The earth contact of a blue 16 A CEE plug: 7 mm thick, reaching 37 mm beyond the plug's floor into the coupler's sleeve.

The floor is plastic, 3 mm thick, with a 7.92 mm hole; its inner face is the datum. Behind it a plastic tower with a 9.92 mm bore steadies whatever stands there, and at 8 mm a cover presses on it. A 2.5 mm² wire with a 2.5 mm ferrule arrives along the axis through that cover. An M3 screw comes in from one side, 3.5 mm behind the datum, and clamps it.

The coupler may pull or push with 150 N, and the pin must not move or turn, also while the screw is tightened. It is pressed in from behind. Outdoor air; 100,000 a year.

Contact and wire terminal are one piece, so earth has no joint between sleeve and wire. All its main shapes are round, which suits turning from 10 mm bar. C360 brass cuts fast and threads cleanly.

From the tip: a 7 mm pin with a rounded end of 2.1 mm radius to find the sleeve, then an 8 mm knurled seat that bites into the floor's hole and stops it turning. The 10 mm tail makes a shoulder on the inner face. A pull of 150 N on its 28 mm² is 5.3 MPa, which the plastic bears. The push goes from the tail's flat end, 8 mm up, into the cover.

The tail has a 3.2 mm bore for the ferrule, with a bevelled mouth so that strands don't catch. The M3 cross hole, 3.5 mm up, passes through one wall only. That wall is (10 - 3.2) / 2 = 3.4 mm thick and gives the screw nearly seven turns.

The model, in OpenSCAD:

```openscad
// Earth pin.

$fn = 96;

WIRE_HOLE = 3.2;
M3 = 3;
PLUG_FLOOR = -67.5;
PIN_SEAT = -64.5;
TAIL_L = 8;
TAIL_SCREW = 3.5;

// A CEE pin, its shoulder on z = 0: round tip, knurled seat, bored tail with a tapped cross hole.
module contact_pin(d, length, knurl, tail) {
    seat = PLUG_FLOOR - PIN_SEAT;
    bore = WIRE_HOLE / 2;
    tip_r = d * 0.3;
    steps = $fn / 4;

    difference() {
        rotate_extrude()
            polygon(concat(
                [[0, seat - length]],
                [for (i = [0 : steps])
                    let (a = -90 + 90 * i / steps)
                    [d / 2 - tip_r + tip_r * cos(a), seat - length + tip_r + tip_r * sin(a)]],
                [
                    [d / 2, seat],
                    [knurl / 2, seat + 0.8],
                    [knurl / 2, 0],
                    [tail / 2, 0],
                    [tail / 2, TAIL_L - 0.3],
                    [tail / 2 - 0.3, TAIL_L],
                    [bore + 0.5, TAIL_L],
                    [bore, TAIL_L - 0.5],
                    [bore, 0.45],
                    [0, -0.5]
                ]
            ));
        translate([0, 0, TAIL_SCREW])
            rotate([90, 0, 90])
                cylinder(r = M3 / 2, h = tail);
    }
}

contact_pin(d = 7, length = 37, knurl = 8, tail = 10);
```
